A drone's electronics sit under a plastic cover on a flat aluminium plate, and this part must keep wash water and detergent out where the cover's rib meets that plate. The rib is 1.4 mm thick and forms a closed rectangle, 238 x 137 mm on its centreline with 12 mm corner radii; its tip stops 2 mm above the plate. Measured from the rectangle's centre, the plate ends at y -73, three slots of 20.3 x 2.3 mm lie at y -67 (x -105, 0 and 105), each holding a 20 x 2 mm tab that ends 0.3 mm below the plate's top, an equipment shelf of 224 x 60 mm is centred at y -35, and 14 mm screw bosses stand at (±132, -41) and (±112, 80); 1,200 are needed a year.

The seal has to close a 2 mm gap under a light plastic rib, so it must be soft. I take closed-cell EPDM foam, 3 mm thick: the rib presses it down by 1 mm, a third of its thickness, and closed cells don't soak up water.

The strip follows the rib's centreline and is 6 mm wide, which leaves 2.3 mm on each side of the rib for a cover that sits slightly off. Along the slots it spans y -71.5 to -65.5. That covers the three slots completely, and it stays 1.5 mm inside the plate's edge. The shelf begins at y -65, which is 0.5 mm away, so the strip can't be wider there.

Covering the slots doesn't yet seal them. At the corners the rib crosses the two outer slots, and up to 3 mm of each lies outside it, so water that creeps under the foam's edge can run through the gaps round the tab and pass beneath the rib. So the foam has an acrylic adhesive back, which bonds its full 6 mm width to the plate and stops that creep. Fitting starts with the slots: all three are filled flush with polyurethane sealant, which closes the gaps and lies 0.3 mm deep over the tabs. Once it has cured, the plate is wiped clean and dry, and the gasket is pressed down all round. The model below draws the foam ring; the adhesive and the sealant have no shape in it.

It is die-cut from adhesive-backed sheet as one closed ring, 244 x 143 mm outside. A ring has no butt joint that could leak, and a steel-rule die is cheap enough for 1,200 a year.

The model, in build123d:

```python
"""Cover gasket. The centre of the rib's rectangle is at x 0, y 333; the plate's top is z 0, where the foam has its adhesive back."""

from build123d import *

RIB_Y = 333
RIB = (238, 137)
RIB_R = 12
COVER_GASKET_W = 6
COVER_GASKET_T = 3
WINDOW_R = 8


def window(plane, size, radius=WINDOW_R, at=(0, 0)):
    with BuildSketch(plane) as sketch:
        with Locations(at):
            RectangleRounded(*size, radius)
    return sketch.sketch


def rib_plan(wider, z=0):
    return window(Plane.XY.offset(z), [v + wider for v in RIB], RIB_R + wider / 2, (0, RIB_Y))


with BuildPart() as gasket:
    extrude(rib_plan(COVER_GASKET_W), COVER_GASKET_T)
    extrude(rib_plan(-COVER_GASKET_W), COVER_GASKET_T, mode=Mode.SUBTRACT)

result = gasket.part
```
